Design the floor of a pipe-mounted valve actuator. Datum: middle of its outer face, z outward, millimetres.

- Output bush, 12 outside, z -1.4 to 6.6, with an 18 flange at its inner end, z -2.4 to -1.4: X 5.5, Y 10.5. An arm sweeps at z 7.5.
- Clutch bush, 7 outside, z 10 to 17: X 5.5, Y -13.5. There a sliding 13.6 gear must stop at z 3.6; its 9.2 spring seats at z 14.
- Fixed 13.6 gear: X -6.5, Y -13.5, up to z -0.3.
- Steel gear plate: face at z -10.
- Output gear: edges stop at 10 and 170 degrees, 17 out, 350 N.
- Two switches: four screws at 6.5 pitch, Y 26.5, centred on X 5.5.
- Cover: 66 square inside, screws 53 x 53.
- Cable: 6 hole at X -28, Y -16.5.
- Pipe straps: 7 apart about Y 10.5, down to z 4. Their M6 bolt runs along Y at z 15, X -22.5 ±7.5.

It reacts 5.9 N m in damp indoor air. 100,000 a year.

One piece has to carry bearings, stops and the pipe mount, so I mould it in glass-filled PA6, V0 grade.

The floor is only 2.5 mm thick. Ribs 4 mm high stiffen it and end just under the straps. The mounting ear is 32 mm long and 22 mm high. It is 7 mm thick at the root and tapers to fit between the straps; a side core forms its bolt slot. Pockets cored from inside thin the ear's root.

A hollow cone, 22 mm wide at the foot and 17 mm high, holds the spring and the sliding gear. Six ribs inside stop that gear at z 3.6, since a single rib could slip between its teeth.

The two bush seats are moulded undersize and reamed in one jig, because their 24 mm distance sets a gear mesh. Posts reach down to the gear plate. The two that stop the output gear end in pegs that enter the plate, so they are held at both ends.

The model, in CadQuery:

```python
"""Base. stock: what the mould leaves in the two seats, a side, for the reamer."""

import math
import cadquery as cq

COVER_W = 70
COVER_TOP_W = 61
COVER_H = 65
CASE_PITCH = 53
CASE_SCREWS = [(sx * CASE_PITCH / 2, sy * CASE_PITCH / 2) for sx in (-1, 1) for sy in (-1, 1)]
TAPPING_PILOT, TAPPING_HOLE = 2.3, 3.2  # for 2.9 mm tapping screws
BASE_W, BASE_R, FLOOR = 65.4, 7.7, 2.5
RIB_H, RIB_T, FRAME_T, DRAFT = 4, 1.6, 2.2, 1
WELL_R = 4.8  # round the case screws and the strain relief
OUTPUT_AT = (5.5, 10.5)
BOSS_D, BOSS_H = 17.4, 6.5  # under the arm
CONE_D, CONE_TIP_D, CONE_SKIRT_H, CONE_H, CONE_SEAT = 22, 11, 5, 17, 14
RECESS_D, RECESS_H = 16.4, 2.3  # the back of the drive pinion's pocket
EAR_X, EAR_L, EAR_T, EAR_H, EAR_R = -22.5, 32, 7, 22, 3
EAR_DRAFT = 0.75
EAR_SLOT_W, EAR_SLOT_TRAVEL, EAR_SLOT_H = 6.6, 15, 15  # for the clamp's M6 bolt
GUSSET_X0, GUSSET_PITCH, GUSSET_T = -28, 3.6, 1.8
LEAD_AT = (-28, -16.5)
LEAD_HOLE = 6
EJECTOR_D, EJECTOR_DEPTH, RECESS_MARK = 5, 0.15, (-10, -14.5)
EJECTOR_MARKS = [(-26, -6), (-17, -5.5), (20.5, -3.5), (22, -14.8), (15.5, -25.5), (-17, -26.2), (-16, 26.5)]
POSTS = [(-14, 23), (25, -4), (16.5, -22.5), (-21, -3)]  # carry the inner plate
POST_D, PEG_D, STOP_D, STOP_RADIUS = 6.2, 2.5, 4, 17
STROKE, OVERTRAVEL = 90, 3  # between the end switches; beyond each end, to the sector's stop
COARSE, PINION_Z, SECTOR_Z, SECTOR_TEETH = 0.8, 15, 45, 13
SECTOR_HALF_SPAN = 180 * SECTOR_TEETH / SECTOR_Z
STOP_ANGLE = SECTOR_HALF_SPAN - 90 + STROKE / 2 + OVERTRAVEL + math.degrees(math.asin(STOP_D / 2 / STOP_RADIUS))


def polar(centre, radius, angle):
    return (centre[0] + radius * math.cos(math.radians(angle)), centre[1] + radius * math.sin(math.radians(angle)))


CLUTCH_AT = polar(OUTPUT_AT, COARSE * (SECTOR_Z + PINION_Z) / 2, -90)
DRIVE_AT = polar(CLUTCH_AT, COARSE * PINION_Z, 180)
STOPS = [polar(OUTPUT_AT, STOP_RADIUS, angle) for angle in (STOP_ANGLE, 180 - STOP_ANGLE)]
FLANGE_T = 1
END_PLAY = 0.1
SECTOR_DEPTH = 2.9
SECTOR_W = 6
IDLER_W = 5.5
GEAR_END = SECTOR_DEPTH + SECTOR_W
PLATE_DEPTH, PLATE_T = GEAR_END + END_PLAY + FLANGE_T, 2
MAIN_BUSH = (10, 12, 18, 9, FLANGE_T)
MAIN_SEAT, MAIN_BUSH_Z = MAIN_BUSH[1] - 0.03, FLANGE_T + 0.5 - SECTOR_DEPTH  # reamed; the sector keeps the flange in, 0.5 away
CLUTCH_STROKE = 7
GUIDE_D = 7
GUIDE_SEAT = GUIDE_D - 0.07  # reamed, for the knurled end of the clutch bush
IDLER_DEPTH = GEAR_END - IDLER_W
SWITCH_Y = 26.5
SWITCH_PITCH = 6.5
SWITCH_SCREWS = [(OUTPUT_AT[0] + (k - 1.5) * SWITCH_PITCH, SWITCH_Y) for k in range(4)]
TILT = math.degrees(math.atan((COVER_W - COVER_TOP_W) / 2 / COVER_H))


def turned(profile, at):
    """A round piece that stands at a point, from its half section [(r, z), ...]."""
    return cq.Workplane("XZ", origin=(*at, 0)).polyline(profile).close().revolve(360, (0, 0, 0), (0, 1, 0))


def rib(start, end, height, thickness=RIB_T, z=0):
    middle = ((start[0] + end[0]) / 2, (start[1] + end[1]) / 2, z)
    along = (end[0] - start[0], end[1] - start[1], 0)
    return (
        cq.Workplane(cq.Plane(middle, along, (0, 0, 1)))
        .rect(math.dist(start, end), thickness)
        .extrude(height, taper=DRAFT)
    )


def drafted(d, height):
    """The diameter of a moulded round at that height over its root."""
    return d - 2 * height * math.tan(math.radians(DRAFT))


def cones(points, z, bottom_r, top_r, height):
    """Equal cones that stand on the points at z."""
    piece = cq.Solid.makeCone(bottom_r, top_r, height)
    return cq.Workplane(origin=(0, 0, z)).pushPoints(points).eachpoint(lambda loc: piece.moved(loc), True)


def cylinders(points, z, d, height):
    return cq.Workplane(origin=(0, 0, z)).pushPoints(points).circle(d / 2).extrude(height)


def pilots(points, z, d, depth):
    """Cored holes, from z up, with half a degree of draft."""
    return cones(points, z, d / 2, d / 2 - depth * math.tan(math.radians(0.55)), depth)


def gusset(x, root_y, toe_y, height):
    """A sloping rib that stands at root_y and runs out on the floor at toe_y."""
    return (
        cq.Workplane()
        .moveTo(x, (root_y + toe_y) / 2)
        .rect(GUSSET_T, abs(toe_y - root_y))
        .workplane(offset=height)
        .moveTo(x, root_y + math.copysign(0.4, toe_y - root_y))
        .rect(drafted(GUSSET_T, height), 0.4)
        .loft(ruled=True)
    )


def ear_slot(length):
    """The slot for the clamp's bolt, drafted for a side core that leaves toward +y."""
    width = 2 * EAR_SLOT_W - drafted(EAR_SLOT_W, length)
    return (
        cq.Workplane("XZ", origin=(EAR_X, OUTPUT_AT[1] + length - EAR_T / 2, EAR_SLOT_H))
        .slot2D(EAR_SLOT_TRAVEL + width, width)
        .extrude(length, taper=DRAFT)
    )


def cone_room():
    """The hollow of the clutch cone, which takes the spring and the pulled idler"""
    return turned([(0, -FLOOR), (8.5, -FLOOR), (8.3, 4.5), (4.9, CONE_SEAT - 1), (4.85, CONE_SEAT), (0, CONE_SEAT)], CLUTCH_AT)


def idler_stop(z):
    """A rib inside the cone, from its end at z up into the wall"""
    return (
        cq.Workplane(origin=(0, 0, z))
        .moveTo((5.3 + 9.5) / 2, 0)
        .rect(9.5 - 5.3, 1.4)
        .workplane(offset=CONE_SEAT - 1.5 - z)
        .moveTo((5.1 + 6) / 2, 0)
        .rect(6 - 5.1, 1.7)
        .loft(ruled=True)
    )


stock = 0

ox, oy = OUTPUT_AT
cy = CLUTCH_AT[1]
edge = BASE_W / 2 - FRAME_T / 2
gussets = [GUSSET_X0 + k * GUSSET_PITCH for k in range(8)]
rail_y, ear_left, ear_right = oy - EAR_T / 2 - 0.6, EAR_X - EAR_L / 2, EAR_X + EAR_L / 2


def field(width, well_r):
    well = cq.Sketch().rect(20 + 2 * well_r, 20 + 2 * well_r).vertices().fillet(well_r)
    wells = [(x + math.copysign(10, x), y + math.copysign(10, y)) for x, y in CASE_SCREWS]
    wells += [(LEAD_AT[0] - 10, LEAD_AT[1] - 10)]
    return cq.Sketch().rect(width, width).push(wells).face(well, mode="s")


ribs = [((ox + dx, oy), (ox + dx, edge)) for dx in (-3.8, 3.8)]
ribs += [((ox + dx, oy), (ox + dx, cy)) for dx in (-6.7, 0, 6.7)]
ribs += [((ear_right - 1, oy + dy), (edge, oy + dy)) for dy in (-3.8, 3.8)]
ribs += [((ox + dx, cy), (ox + dx, -edge)) for dx in (-18.6, -11.1, -3.6, 3.9)]
ribs += [((gussets[2], rail_y), (gussets[2], cy + 2.5)), ((gussets[5], rail_y), (gussets[5], cy))]
ribs += [((-edge, cy + 2.5), (edge, cy + 2.5)), ((ox, cy - 4.8), (edge, cy - 4.8)), ((-22.5, cy - 7.8), (DRIVE_AT[0], cy - 7.8))]

# floor, frame and ribs of the underside
outline = cq.Sketch().rect(BASE_W, BASE_W).vertices().fillet(BASE_R)
part = cq.Workplane().placeSketch(outline).extrude(-FLOOR, taper=TILT)
part = part.union(cq.Workplane().placeSketch(field(BASE_W, WELL_R)).extrude(RIB_H, taper=DRAFT))
part = part.cut(
    cq.Workplane(origin=(0, 0, RIB_H))
    .placeSketch(field(BASE_W - 2 * FRAME_T, WELL_R + RIB_T))
    .extrude(-RIB_H, taper=DRAFT)
)
for start, end in ribs:
    part = part.union(rib(start, end, RIB_H))
part = part.union(cones([DRIVE_AT], 0, RECESS_D / 2 + RIB_T, drafted(RECESS_D + 2 * RIB_T, RIB_H) / 2, RIB_H))
part = part.cut(cones([DRIVE_AT], RECESS_H, drafted(RECESS_D, RIB_H - RECESS_H) / 2, RECESS_D / 2, RIB_H - RECESS_H))
part = part.union(cones([OUTPUT_AT], 0, BOSS_D / 2, drafted(BOSS_D, BOSS_H) / 2, BOSS_H))
part = part.union(cones(SWITCH_SCREWS, 0, 2.4, 2.3, 3))
cone = [(0, 0), (CONE_D / 2, 0), (drafted(CONE_D, CONE_SKIRT_H) / 2, CONE_SKIRT_H), (CONE_TIP_D / 2, CONE_H), (0, CONE_H)]
part = part.union(turned(cone, CLUTCH_AT))

# mounting ear with its step and gussets, which end under the straps of the clamp
ear = (
    cq.Workplane(origin=(EAR_X, oy, 0))
    .rect(EAR_L, EAR_T)
    .extrude(EAR_H, taper=EAR_DRAFT)
    .faces(">Z")
    .edges("|Y")
    .fillet(EAR_R)
)
part = part.union(ear)
part = part.union(rib((ear_left + 0.3, rail_y), (ox, rail_y), RIB_H, 2.4))
for x in gussets[:6]:
    part = part.union(gusset(x, oy + EAR_T / 2 - 0.8, oy + 9, RIB_H))
for x in gussets[6:]:
    part = part.union(gusset(x, oy + EAR_T / 2 + 0.2, oy + 9, RIB_H))
for k, reach in ((0, 8), (1, 12), (3, 8), (4, 12), (6, 12), (7, 12)):
    part = part.union(gusset(gussets[k], rail_y - 0.3, oy - reach, RIB_H))
part = part.cut(ear_slot(EAR_T))

# ejector marks
part = part.cut(cylinders(EJECTOR_MARKS, 0, EJECTOR_D, -EJECTOR_DEPTH))
part = part.cut(cylinders([(EAR_X + side * 10.5, oy) for side in (-1, 1)], EAR_H, EJECTOR_D - 0.6, -EJECTOR_DEPTH))
part = part.cut(cylinders([RECESS_MARK], RECESS_H, EJECTOR_D - 0.6, -EJECTOR_DEPTH))

# inside: grease walls, posts, and the sector's stops with the pegs that locate the inner plate
wall = edge - 1.2
inner_ribs = [((-wall, -9), (-wall, 20)), ((wall, -20), (wall, 20)), ((-20, -wall), (20, -wall))]
inner_ribs += [(POSTS[1], (wall, POSTS[1][1])), (POSTS[2], (POSTS[2][0], -wall)), (POSTS[3], (-wall, POSTS[3][1]))]
inner_ribs += [(STOPS[0], (wall, STOPS[0][1])), (STOPS[0], polar(STOPS[0], 7, 70)), (STOPS[1], POSTS[0])]
for start, end in inner_ribs:
    part = part.union(rib(start, end, FLOOR + 1 - PLATE_DEPTH, z=-FLOOR))
post_h = PLATE_DEPTH - FLOOR
part = part.union(cones(POSTS, -PLATE_DEPTH, drafted(POST_D, post_h) / 2, POST_D / 2, post_h))
part = part.union(cones(STOPS, -PLATE_DEPTH, drafted(STOP_D, post_h) / 2, STOP_D / 2, post_h))
part = part.union(cylinders(STOPS, -PLATE_DEPTH, PEG_D, -(PLATE_T + 0.5)))
part = part.edges("<Z").chamfer(0.4)

# rooms for the idler and the drive pinion, six ribs that stop the pulled idler (three always meet teeth), and the ear's cores
part = part.cut(cone_room())
part = part.cut(cones([DRIVE_AT], -FLOOR, 7.4, 7.3, FLOOR + 0.2))
stop_z = CLUTCH_STROKE - IDLER_DEPTH
for angle in range(0, 360, 60):
    part = part.union(idler_stop(stop_z).rotate((0, 0, 0), (0, 0, 1), angle).translate((*CLUTCH_AT, 0)))
part = part.cut(
    cq.Workplane(origin=(0, 0, -FLOOR))
    .pushPoints([(EAR_X + 3.8 + k * 7.5, oy) for k in (-1, 0, 1)])
    .rect(5.8, 2.8)
    .extrude(FLOOR + 8.5, taper=DRAFT)
)
part = part.cut(
    cq.Workplane(origin=(ear_left + 3.6, oy, -FLOOR))
    .rect(3.4, 2.8)
    .extrude(FLOOR + 8.5, taper=DRAFT)
)
part = part.cut(pilots([(EAR_X + side * (EAR_L / 2 - 3), oy) for side in (-1, 1)], 8.5, 2, EAR_H - 11))

# seats and holes
seat_r, flange_r = MAIN_SEAT / 2 - stock, MAIN_BUSH[2] / 2 + 0.2
seat = [(0, -FLOOR), (flange_r, -FLOOR), (flange_r, MAIN_BUSH_Z), (seat_r + stock + 0.3, MAIN_BUSH_Z), (seat_r, MAIN_BUSH_Z + stock + 0.3), (seat_r, BOSS_H), (0, BOSS_H)]
part = part.cut(turned(seat, OUTPUT_AT))
guide_r = GUIDE_SEAT / 2 - stock
guide = [(0, CONE_SEAT), (guide_r, CONE_SEAT), (guide_r, CONE_H - stock - 0.3), (guide_r + stock + 0.3, CONE_H), (0, CONE_H)]
part = part.cut(turned(guide, CLUTCH_AT))
part = part.cut(cylinders(CASE_SCREWS, 0, TAPPING_HOLE, -FLOOR))
part = part.cut(cylinders([LEAD_AT], 0, LEAD_HOLE, -FLOOR))
part = part.cut(pilots(POSTS, -PLATE_DEPTH, TAPPING_PILOT, post_h + 0.7))
part = part.cut(pilots(SWITCH_SCREWS, -FLOOR, 1.6, FLOOR + 2.2))

result = part
```
